Four spacers hold the plastic rear shell of a wheelchair's backrest away from the metal panel behind the cushion, leaving room for a push rod between them. The panel and the shell's seats are both 3 mm thick, with their facing surfaces 82 mm apart, and an M5 × 12 screw comes through each. An attendant may push the shell sideways with 200 N, shared by the four. They are exposed to damp, and 2,400 are used a year.

An 82 mm gap with a screw at each end asks for a plain round post. I turn it from 12 mm 6061 aluminium bar, which at about 23 g weighs a third of a steel one, and powder coat it against damp.

Each end is tapped M5 for 12 mm. The screw passes through 3 mm of panel or shell and engages 9 mm, so it clamps before it reaches the end of the thread.

A quarter of the sideways push is 50 N. Treated as a cantilever, the strut sees 50 × 82 = 4,100 N mm at its root; round a 5 mm hole the 12 mm section has a modulus of about 165 mm³, so the stress is 25 MPa. The flat ends spread the clamping force over the plastic. Both ends are alike, so it can't be fitted the wrong way round, and 0.5 mm chamfers remove the sharp edges.

The model, in FreeCAD:

```python
"""Shell strut."""

import math
import FreeCAD as App
import Part
from FreeCAD import Vector

STRUT_L = 82


def blind(start, way, d, depth, thread):
    """A drilled hole with its point; d is the tap drill and the first part is drawn at the major diameter."""
    major, length = thread
    wide = Part.makeCylinder(major / 2, length, start, way)
    drill = Part.makeCylinder(d / 2, depth - length, start + way * length, way)
    point = Part.makeCone(d / 2, 0, d / 2 * math.tan(math.radians(31)), start + way * depth, way)
    return wide.fuse([drill, point])


TAP_DRILL = {3: 2.5, 4: 3.3, 5: 4.2, 6: 5, 8: 6.8, 10: 8.5}


def tapped(start, way, size, length):
    return blind(start, way, TAP_DRILL[size], length + size / 2 + 1, (size, length))


strut = Part.makeCylinder(6, STRUT_L)
strut = strut.makeChamfer(0.5, [e for e in strut.Edges if isinstance(e.Curve, Part.Circle)])

result = strut.cut([
    tapped(Vector(0, 0, 0), Vector(0, 0, 1), 5, 12),
    tapped(Vector(0, 0, STRUT_L), Vector(0, 0, -1), 5, 12),
]).removeSplitter()
Part.show(result)
```
